- Side wall of a rock breaker's box-section boom.
- Datum: the foot pin's axis, with x along the boom to the elbow pin at 2,400 mm and y toward its back.
- Between the two sides lie a top plate (x 150 to 2,180, outer face at y = 74) and a bottom plate (x 340 to 2,180, outer face at y = −154). Both are 16 mm thick and 306 mm wide.
- Cheeks that hold the foot, elbow and lift pins are welded to the outer face at both ends.
- The dipper cylinder, on lugs on the top plate, pushes with up to 370 kN at (490, 270), up to 10° off the boom's line. The lift cylinder pushes with up to 370 kN at (1,925, −305), within 10° of the boom's line.
- 80 a year, painted with the boom.

This wall carries the shear and ties the two flange plates together. Both cylinders push almost along the boom, so at most 64 kN of each one's 370 goes across. But they push beside the line of the foot and elbow pins, so these press across the boom too. About the elbow pin the dipper cylinder's arm is at most 600 mm and the lift cylinder's 305, so the foot pin takes up to 370 × 905 / 2,400 = 140 kN, and the elbow pin no more. That is only 24 MPa over two walls 240 mm deep and 12 mm thick.

In bending, walls and flanges together have a section modulus of 1.15 million mm³. The dipper cylinder's pin is 310 mm above the box's middle, so it brings in 115 kN·m, or 100 MPa if the box takes it all on one side of the lugs. That leaves S355 room for hammer shock and for the welds.

The plate runs from y = −160 to 80, so it stands 6 mm proud of both flanges and gives the corner welds a ledge. It starts and ends with the top plate, at 150 and 2,180 mm. At the foot end, before the bottom plate begins, its lower corner is cut off at 45°.

It is a flat laser-cut blank without holes, so one shape serves both sides. The pins' bores are in the cheeks.

The model, in CadQuery:

```python
"""Boom side."""

import cadquery as cq

WEB = 12
BOOM_TOP, BOOM_BOTTOM, BOOM_START, BOOM_THROAT, BOOM_END = 80, -160, 150, 340, 2180

outline = [
    (BOOM_START, BOOM_TOP),
    (BOOM_START, 20),
    (BOOM_THROAT - 10, BOOM_BOTTOM),
    (BOOM_END, BOOM_BOTTOM),
    (BOOM_END, BOOM_TOP),
]

result = cq.Workplane("XY").polyline(outline).close().extrude(WEB)
```
